Hold a 16 mm arm tube, 1 mm in wall, and hinge it to a quadcopter's body. Datum: the pivot, x outward, y left, z up. The tube's axis is at z = 11.

The pivot is a 4 mm shoulder screw through ears of 4.5 mm radius, 15 mm apart. Spread, the arm rests on the body's face at x = -5, which leans 0.6 degrees. It swings down 90 degrees and must then stop on a plate edge at x = -2.5, 4.5 to 6 mm below the pivot.

A lock hook swings about a vertical axis at x = -25.5. Its face, from z = 23.6 to 28.6, is a 25 mm arc centred 2 mm left of that axis. Under the lever, 22.5 mm from the axis, a sprung ball stands out 0.7 mm and needs something to catch on.

A hand brings 8.4 N m about the pivot, spread or folded. Motor leads run from the tube into the body. 8,000 a year, outdoors.

Tube seat, knuckle, stop and lock face belong in one piece, so it is moulded in PA6-GF30, with only the pivot and cross holes cut afterwards.

The tube sits 27.5 mm deep in a 16.1 mm seat. Slits on both sides run out through the mouth, and a screw hole crosses seat and tube at x = 18.5, so one screw closes the seat and pins the tube.

The knuckle carries a boss on each side, 14.95 mm over both, for the ears to grip. Its square heel, 12 mm wide, meets the plate edge when folded. On the bare 1.5 mm edge the hand would bring 8,400 / 5.25 = 1,600 N, or 89 MPa. Moist PA6-GF30 breaks near 100 MPa and should see half of that at most, so the plate's designer is asked to bond a strip of the same laminate under the edge and flush with it, 3 mm thick, 14 wide and 12 deep. The heel reaches x = 9.5 to cover all 4.5 mm: 8,400 / 6.75 = 1,244 N, or 23 MPa. The strip takes two thirds of that, 829 N, which is 5 MPa on its glue and well within an epoxy's strength. Without the strip the part misses the hand's load on a folded arm, and the heel is a rest for an arm lowered gently, no more.

On top stands a lug with an arc of 25.03 mm. The hook wedges 0.03 mm tight on it and presses the arm home; bevelled corners lead it in. The ball drops behind a 0.35 mm ridge. Leads leave through a 12 mm mouth with a 1.2 mm rounded edge.

The part in FreeCAD (millimetres):

```python
"""Arm socket."""

from math import radians, sqrt, tan

import FreeCAD as App
import Part
from FreeCAD import Vector

HINGE_R = 101  # centre to arm hinge
LOCK_R = 75.5  # centre to lock lever's axis
SHEET = 1.5
LOWER_Z = 184.5  # underside of the lower centre plate
TUBE_D = 16
SEAT_PLAY = 0.1  # in slit seats before clamping
SEAT_D = TUBE_D + SEAT_PLAY
DRAFT = 0.6
LEAD = 0.4
BREAK = 0.3
CLEAR = {2.5: 2.8, 3: 3.2}
INSERT_WALL = 0.5
ROOT_H = 26
ROOT_L = 20
STOP_X = -5  # the face that the socket bears on
EAR_R, EAR_GAP, EAR_BLEND = 4.5, 15, 2.5
ROOT_FRONT_WALL = 3
TONGUE_X = -2.5
CABLE_WAY_D, CABLE_WAY_EDGE = 12, 1.2  # radius of the edges that the motor leads are drawn over
PIVOT_D = 4
PIVOT_CORED_D = 3.6
AXIS_UP = 11  # tube axis above the pivot
SOCKET_W, SOCKET_H, SOCKET_CORNER_D, MOUTH_X = 22, 21, 25, 25.5
COLLAR_L, COLLAR_PROUD, COLLAR_EDGE = 2, 0.4, 0.6
TUBE_SEAT_X = -2
SLIT_W, SLIT_X = 1, 8
KNUCKLE_W, EAR_PLAY = 13.7, 0.4
THRUST_FACE_D, SIDE_PLAY = 7.6, 0.05  # bosses on the knuckle, and their play before the nut is tightened
HEEL_X, HEEL_W = 9.5, 12  # a square corner on the knuckle, which lands on the lower plate's tongue and the 3 mm strip under it
LUG_W, LUG_BEVEL, LUG_BLEND = 9, (1.6, 2.6), 1.2
LUG_GRIP = 0.03  # the hook is wedged this far into the lug, and keeps the arm pressed on its stop
LUG_GAP = 0.25  # under the lever
LUG_RAMP = (1.5, 0.8)  # lifts the detent ball onto a ridge
RIDGE_Y, RIDGE_H = -2, 0.35  # the ridge's 45 degree flank, behind which the ball drops
CROSS_SCREW_X = 18.5
HOOK_R = 25
HOOK_OFFSET = 2  # of the hook's arc from the lever's axis: a self-locking wedge of 4.6 degrees, which takes up scatter and wear
DETENT_X = 22.5
LEVER_RISE = 5.6
SLOPE = tan(radians(DRAFT))
ROOT_Z = LOWER_Z + SHEET
PIVOT_Z = ROOT_Z + EAR_R
UPPER_Z = ROOT_Z + ROOT_H
TOP_Z = UPPER_Z + SHEET
LEVER_Z = TOP_Z + LEVER_RISE
LOCK_X = LOCK_R - HINGE_R
SOCKET_TOP = AXIS_UP + SOCKET_H / 2
LUG_TOP = LEVER_Z - PIVOT_Z - LUG_GAP


def prism(points, direction):
    """A closed polygon, extruded."""
    points = [Vector(*p) for p in points]
    return Part.Face(Part.makePolygon(points + points[:1])).extrude(direction)


def drafted(x, z, width, height, length):
    """A rectangle on XZ, extruded along y and narrowed by the mould's draft."""
    inset = SLOPE * length
    return Part.makeWedge(
        x, 0, z, z + inset, x + inset,
        x + width, length, z + height, z + height - inset, x + width - inset,
    )


def ear_profile(play):
    """An ear from the side, blended up into the root's face; with play, the room that the socket leaves for it."""
    r, face = EAR_R + play, STOP_X - EAR_PLAY + play
    back, top = face - ROOT_FRONT_WALL, r + 2 * EAR_BLEND
    bend = EAR_BLEND * (1 - sqrt(0.5))
    blend_start, blend_end = Vector(face + EAR_BLEND, 0, r), Vector(face, 0, r + EAR_BLEND)
    return Part.Face(Part.Wire([
        Part.Arc(Vector(0, 0, -r), Vector(r, 0, 0), Vector(0, 0, r)).toShape(),
        Part.LineSegment(Vector(0, 0, r), blend_start).toShape(),
        Part.Arc(blend_start, Vector(face + bend, 0, r + bend), blend_end).toShape(),
        Part.makePolygon([
            blend_end, Vector(face, 0, top), Vector(back, 0, top), Vector(back, 0, r),
            Vector(-ROOT_L, 0, r), Vector(-ROOT_L, 0, -r), Vector(0, 0, -r),
        ]),
    ]))


def socket_bore():
    """The tube's seat with its lead-in, and the way for the motor leads."""
    r, way = SEAT_D / 2, CABLE_WAY_D / 2
    # the rounded mouth through which the motor leads leave
    edge, back = CABLE_WAY_EDGE, STOP_X - SLOPE * SOCKET_TOP
    bend = edge * (1 - sqrt(0.5))
    inside, outside = Vector(back + edge, way, AXIS_UP), Vector(back, way + edge, AXIS_UP)
    outline = [outside] + [Vector(x, y, AXIS_UP) for x, y in (
        (back, 0), (MOUTH_X, 0), (MOUTH_X, r + LEAD), (MOUTH_X - LEAD, r),
        (TUBE_SEAT_X, r), (TUBE_SEAT_X, way),
    )] + [inside]
    rounding = Part.Arc(inside, Vector(back + bend, way + bend, AXIS_UP), outside).toShape()
    profile = Part.Face(Part.Wire([Part.makePolygon(outline), rounding]))
    return profile.revolve(Vector(0, 0, AXIS_UP), Vector(1, 0, 0), 360)


def over_lug():
    """The room over the lug: the detent ball climbs the ramp, crosses the ridge and drops behind it."""
    edge, (run, rise), reach = LUG_W / 2, LUG_RAMP, -STOP_X + 2
    top = LUG_TOP - SLOPE * (LOCK_X + DETENT_X)
    points = (
        (-edge, -rise), (run - edge, 0), (RIDGE_Y, 0), (RIDGE_Y + RIDGE_H, -RIDGE_H), (edge, -RIDGE_H), (edge, 2), (-edge, 2),
    )
    return prism([(0, y, top + z) for y, z in points], Vector(-reach, 0, -SLOPE * reach))


drilled = True

half, start = SOCKET_W / 2, STOP_X - 1

# the body, and the collar at its mouth
sections = []
for x, proud in ((start, 0), (MOUTH_X - COLLAR_L, COLLAR_PROUD)):
    side, ridge = half + proud, SOCKET_H / 2 + proud
    eaves = ridge - SLOPE * side
    points = ((side, -eaves), (side, eaves), (0, ridge), (-side, eaves), (-side, -eaves), (0, -ridge))
    section = prism([(x, y, AXIS_UP + z) for y, z in points], Vector(MOUTH_X - x, 0, 0))
    corners = Part.makeCylinder(SOCKET_CORNER_D / 2 + proud, MOUTH_X - x, Vector(x, 0, AXIS_UP), Vector(1, 0, 0))
    sections.append(section.common(corners))
socket = sections[0].fuse(sections[1]).removeSplitter()
socket = socket.makeFillet(COLLAR_EDGE, [e for e in socket.Edges if e.CenterOfMass.x > MOUTH_X - 0.01])

# room for the root's ears
ears = ear_profile(EAR_PLAY).translated(Vector(0, -half, 0)).extrude(Vector(0, SOCKET_W, 0))
socket = socket.cut(ears)

# knuckle, with its heel and a thrust boss on each side
length = KNUCKLE_W / 2
knuckle = Part.makeCone(EAR_R, EAR_R - SLOPE * length, length, Vector(0, 0, 0), Vector(0, 1, 0))
knuckle = knuckle.fuse(drafted(-EAR_R, EAR_PLAY, 2 * EAR_R + 1, EAR_R + EAR_BLEND, length))
heel = drafted(0, TONGUE_X, HEEL_X, EAR_R, HEEL_W / 2)
boss = Part.makeCone(
    THRUST_FACE_D / 2 + LEAD, THRUST_FACE_D / 2, (EAR_GAP - SIDE_PLAY - KNUCKLE_W) / 2,
    Vector(0, length, 0), Vector(0, 1, 0),
)
for cheek in (knuckle, heel, boss):
    socket = socket.fuse([cheek, cheek.mirror(Vector(0, 0, 0), Vector(0, 1, 0))]).removeSplitter()

# lug: an arc like the hook's, bevelled so that the hook draws the arm home
nose, edge, (back, inward) = LOCK_X + HOOK_R + LUG_GRIP, LUG_W / 2, LUG_BEVEL
tip = nose + back * (edge - inward) / inward  # where the bevels would meet
foot_z, lug_h = SOCKET_TOP - 1, LUG_TOP - SOCKET_TOP + 2
points = ((start, -edge), (nose - back, -edge), (tip, 0), (nose - back, edge), (start, edge))
lug = prism([(x, y, foot_z) for x, y in points], Vector(0, 0, lug_h))
lug = lug.common(Part.makeCylinder(HOOK_R + LUG_GRIP, lug_h, Vector(LOCK_X, HOOK_OFFSET, foot_z)))
lug = lug.cut(over_lug())
socket = socket.fuse(lug).removeSplitter()
foot = [
    e for e in socket.Edges
    if SOCKET_TOP - LEAD < e.CenterOfMass.z < SOCKET_TOP + 0.01
    and start + 1 < e.CenterOfMass.x < 0
    and abs(e.CenterOfMass.y) < LUG_W / 2 + 0.01
]
socket = socket.makeFillet(LUG_BLEND, foot)

# the back leans like the root's face
low, high = -10, LUG_TOP + 10
behind = prism(
    [(STOP_X - 10, -SOCKET_W, low), (STOP_X - SLOPE * low, -SOCKET_W, low),
     (STOP_X - SLOPE * high, -SOCKET_W, high), (STOP_X - 10, -SOCKET_W, high)],
    Vector(0, 2 * SOCKET_W, 0),
)
socket = socket.cut(behind)
socket = socket.cut(socket_bore())
if drilled:
    socket = socket.cut(Part.makeCylinder(CLEAR[2.5] / 2, SOCKET_TOP, Vector(CROSS_SCREW_X, 0, 0)))
    socket = socket.cut(Part.makeCylinder(2.5 / 2 + INSERT_WALL, SOCKET_H / 2 + 1, Vector(CROSS_SCREW_X, 0, AXIS_UP)))

# both slits run out through the mouth, so that the cross screw can close them
inner, outer = SLIT_W / 2 - SLOPE * TUBE_D / 2, SLIT_W / 2 + SLOPE * (SOCKET_W - TUBE_D / 2)
points = ((SOCKET_W, -outer), (SOCKET_W, outer), (0, inner), (-SOCKET_W, outer), (-SOCKET_W, -outer), (0, -inner))
socket = socket.cut(prism([(SLIT_X, y, AXIS_UP + z) for y, z in points], Vector(MOUTH_X, 0, 0)))

face = (EAR_GAP - SIDE_PLAY) / 2
pivot_r, sink_r = (PIVOT_D if drilled else PIVOT_CORED_D) / 2, PIVOT_D / 2 + BREAK
socket = socket.cut(Part.makeCylinder(pivot_r, 2 * face, Vector(0, -face, 0), Vector(0, 1, 0)))
for side in (-1, 1):
    socket = socket.cut(Part.makeCone(sink_r, 0, sink_r, Vector(0, side * face, 0), Vector(0, -side, 0)))

result = socket.removeSplitter()
Part.show(result)
```
